A planet gear in a wheel hub turns on this pin, which stands in a fixed steel flange. Call the planet's face toward the flange z = 0. The flange's face lies at z = −0.5, behind a shim of 9.1 mm bore, and has a 7 mm hole, 28 mm deep. In the planet sits a drawn needle cup without an inner ring, for a 9 mm journal, from z = 0 to 8. From z = 8 to 10 the planet has a pocket, 17 mm across. The pin must keep the planet from wandering off, yet nothing may stand past z = 10, as another part turns there. The needles push sideways with up to 1.4 kN at peak drive torque. It runs in gear grease. There are three per hub, 3,600 a year.

The needles roll straight on the pin, so its journal has to be as hard and smooth as a bearing race. I use 100Cr6, turned, hardened and ground to 9 mm.

The shank is 7.035 mm, pressed 12 mm deep into the 7 mm hole. The step from 9 to 7 mm lands on the flange's face, so the shoulder sets the depth and the press needs no gauge. This step is also the weakest section. The load acts 4.5 mm above it: 1,400 × 4.5 / (π × 7.035³ / 32) = 184 MPa, low for this steel.

A head of 15 mm, 1.5 mm thick, keeps the planet on. It starts at z = 8.15, which leaves the needle cup 0.15 mm of play, and ends at z = 9.65, inside the planet's pocket. With the head in one piece with the pin, no clip is needed in that small space.

CAD program (build123d, mm):

```python
"""Second planet pin."""

from math import hypot
from build123d import *

LEAD = 0.5  # lead-in chamfer
END_PLAY = 0.15
NEEDLE = (9, 13, 8)
PIN_HEAD, PIN_HEAD_T, PIN_DEEP, PIN_SEAT, PIN_PRESS, SHIM_T = 15, 1.5, 12, 7, 0.035, 0.5  # the journals are h5, as the needles need


def chamfered(profile):
    """The corners (d, z) of a turned profile; a third number is a chamfer there."""
    points = []
    for k, (d, z, *size) in enumerate(profile):
        for other in (profile[k - 1], profile[(k + 1) % len(profile)]) if size else ():
            share = size[0] / hypot((other[0] - d) / 2, other[1] - z)
            points.append((d + (other[0] - d) * share, z + (other[1] - z) * share))
        if not size:
            points.append((d, z))
    return points


def section(profile):
    """The half section of a turned piece, to be revolved about Z."""
    return Face(Wire.make_polygon([(d / 2, 0, z) for d, z in chamfered(profile)]))


def pin_profile(depth):
    """A planet's pin whose shank is pressed so deep into the flange, up to its shoulder; z = 0 at the planet's face toward the flange."""
    head, foot, shank = NEEDLE[2] + END_PLAY, -SHIM_T - depth, PIN_SEAT + PIN_PRESS
    return [(0, foot), (shank, foot, LEAD), (shank, -SHIM_T), (NEEDLE[0], -SHIM_T), (NEEDLE[0], head), (PIN_HEAD, head), (PIN_HEAD, head + PIN_HEAD_T, 0.3), (0, head + PIN_HEAD_T)]


SECOND_PIN = pin_profile(PIN_DEEP)
profile = SECOND_PIN

with BuildPart() as piece:
    revolve(section(profile), Axis.Z)

result = piece.part
```
